Chips should be caught where they arise, by a hood round a router's cutter that the operator pulls off by hand at every cutter change. Datum: the spindle's axis at the underside of the router's clamp; x right, y back, z up.
- Clamp: 8 x 4 mm magnets at (±42, 37) and (±39, -17), and two 5 mm pins, 8 mm long, at (±24, 37).
- Router: the 65 mm barrel reaches z -12, the collet nut z -46.5 and the cutter's tip z -70. The lowest 20 mm of the cutter must stay free to cut.
- Hose: 50 mm bore, 52.4 mm outside, soft enough to squeeze oval. It enters from the front at x -20, on an inner sleeve held by two 2.9 mm screws from below, at x -26 and -14, y -49.

The head's wall stands at y 57. Output is 40 a year.

The hood sits round a turning cutter and is handled daily, so it is milled from an acetal block: light, tough and kind to a cutter that touches it. It measures 120 x 104 mm and is 48 mm high. That covers the collet nut and leaves 22 mm of cutter below.

The chamber is 104 mm wide under an 8 mm roof, whose 66 mm throat clears the barrel by 0.5 mm all round. A round hose port would not fit this height, so the port is an oval of 60 x 41 mm. Its edge measures 167 mm against the hose's 165 mm, so the hose fits when it is squeezed.

Four magnets, pressed into 7.8 mm seats, hold the shoe up. The pins enter 5.2 mm holes and stop it sliding. The hose pulls 23 mm below the joint and the brush drags lower still, so the magnets must also keep the shoe from tipping. The sleeve's screw heads are sunk into the underside.

The rim stands 22 mm above the work when the cutter first touches it, and without a skirt chips would fly out through that gap. So a brush strip is screwed round the outside of the rim, with bristles that reach 22 mm below it. Its polypropylene back bends round the corners; it is 2 mm thick and 4 mm high, and passes 0.5 mm under the port. Twelve 2.2 mm tapping screws with 4 mm heads hold it, three on each side, and the strip is drilled to match. Their holes are 6 mm deep and leave 2 mm of the 8 mm side walls; in front they keep clear of the hose and of the sleeve's screws. At the rear the screw heads, 1.6 mm high, stay 5.4 mm from the head's wall. The bristles give way, so the cutter stays free to cut.

The part in CadQuery (millimetres):

```python
"""Dust shoe."""

import cadquery as cq

BOTH = (-1, 1)
LEAD_IN, POCKET_LEAD_IN = 0.5, 0.3  # chamfers: on the magnets' seats, and on the port
DOWEL_D, DOWEL_L = 5, 16  # ISO 2338
ROUTER_D = 65
SHOE_W, SHOE_H, SHOE_FRONT, SHOE_REAR, SHOE_R, SHOE_ROOF = 120, 48, 56, 48, 10, 8
MAGNET_D, MAGNET_H, FRONT_MAGNET, REAR_MAGNET, SHOE_PIN = 8, 4, (39, -17), (42, 37), (24, 37)  # the shoe pulls off by hand
MAGNET_FIT = 0.2  # magnets are sold to +-0.1: their seats are so much tighter in acetal
CHAMBER_W, CHAMBER_FRONT, CHAMBER_REAR, CHAMBER_R = 104, 42, 26, 9
PORT_W, PORT_H, PORT_X, PORT_Z, PORT_DEPTH = 60, 41, -20, -23, 20
PORT_L = SHOE_FRONT - CHAMBER_FRONT
PORT_FLOOR = SHOE_H + PORT_Z - PORT_H / 2
SLEEVE_SCREW_X = 6
SLEEVE_SUNK = 2.6
BRUSH_BACK_H, BRUSH_HOLE, BRUSH_HOLE_DEPTH = 4, 1.8, 6  # the brush strip's back passes under the port; its tapping screws are 2.2
BRUSH_SCREW_X, BRUSH_SCREW_Y = (-46, 0, 46), (-38, -4, 30)  # clear of the hose and of the sleeve's screws


def pair(at):
    return [(s * at[0], at[1]) for s in BOTH]


def brush_holes(plane, x, y, points, depth):
    """For the screws of the brush strip, whose back lies level with the rim."""
    return (
        cq.Workplane(plane, origin=(x, y, BRUSH_BACK_H / 2 - SHOE_H))
        .pushPoints([(p, 0) for p in points])
        .circle(BRUSH_HOLE / 2)
        .extrude(depth)
    )


def shoe_chamber():
    height = SHOE_H - SHOE_ROOF
    return (
        cq.Workplane("XY", origin=(0, (CHAMBER_REAR - CHAMBER_FRONT) / 2, -SHOE_H))
        .rect(CHAMBER_W, CHAMBER_FRONT + CHAMBER_REAR)
        .extrude(height)
        .edges("|Z")
        .fillet(CHAMBER_R)
        .union(cq.Workplane("XY", origin=(0, 0, -SHOE_H)).circle(ROUTER_D / 2 + 2).extrude(height))
    )


def shoe_throat():
    return cq.Workplane("XY").circle(ROUTER_D / 2 + 0.5).extrude(-SHOE_ROOF)


def shoe_port():
    """Takes the end of the hose, squeezed oval; it is as far round as the hose."""
    mouth = cq.Workplane("XZ", origin=(PORT_X, -SHOE_FRONT, PORT_Z))
    lead_in = (
        mouth.slot2D(PORT_W + 2 * POCKET_LEAD_IN, PORT_H + 2 * POCKET_LEAD_IN)
        .workplane(offset=-POCKET_LEAD_IN)
        .slot2D(PORT_W, PORT_H)
        .loft(ruled=True)
    )
    return mouth.slot2D(PORT_W, PORT_H).extrude(-PORT_DEPTH).union(lead_in)


shoe = (
    cq.Workplane("XY", origin=(0, (SHOE_REAR - SHOE_FRONT) / 2, 0))
    .rect(SHOE_W, SHOE_FRONT + SHOE_REAR)
    .extrude(-SHOE_H)
    .edges("|Z")
    .fillet(SHOE_R)
    .cut(shoe_chamber())
    .cut(shoe_throat())
    .cut(shoe_port())
)

# pin holes and magnets
magnets = pair(REAR_MAGNET) + pair(FRONT_MAGNET)
seat_d = MAGNET_D - MAGNET_FIT
shoe = (
    shoe.copyWorkplane(cq.Workplane("XY"))
    .pushPoints(pair(SHOE_PIN))
    .hole(DOWEL_D + 0.2, DOWEL_L / 2 + 1)
    .pushPoints(magnets)
    .cskHole(seat_d, seat_d + 2 * LEAD_IN, 90, MAGNET_H)
    .pushPoints(magnets)
    .hole(seat_d - 0.2, MAGNET_H + 0.6)  # the drill that goes before the reamer
)

# sleeve screws
sleeve_screws = cq.Workplane("XY", origin=(PORT_X, PORT_L / 2 - SHOE_FRONT, -SHOE_H)).pushPoints(
    pair((SLEEVE_SCREW_X, 0))
)
shoe = shoe.cut(sleeve_screws.circle(3.2 / 2).extrude(PORT_FLOOR))
shoe = shoe.cut(sleeve_screws.circle(6.5 / 2).extrude(SLEEVE_SUNK))

# front, rear, left and right brush screws
shoe = (
    shoe.cut(brush_holes("XZ", 0, -SHOE_FRONT, BRUSH_SCREW_X, -BRUSH_HOLE_DEPTH))
    .cut(brush_holes("XZ", 0, SHOE_REAR, BRUSH_SCREW_X, BRUSH_HOLE_DEPTH))
    .cut(brush_holes("YZ", -SHOE_W / 2, 0, BRUSH_SCREW_Y, BRUSH_HOLE_DEPTH))
    .cut(brush_holes("YZ", SHOE_W / 2, 0, BRUSH_SCREW_Y, -BRUSH_HOLE_DEPTH))
)

result = shoe
```
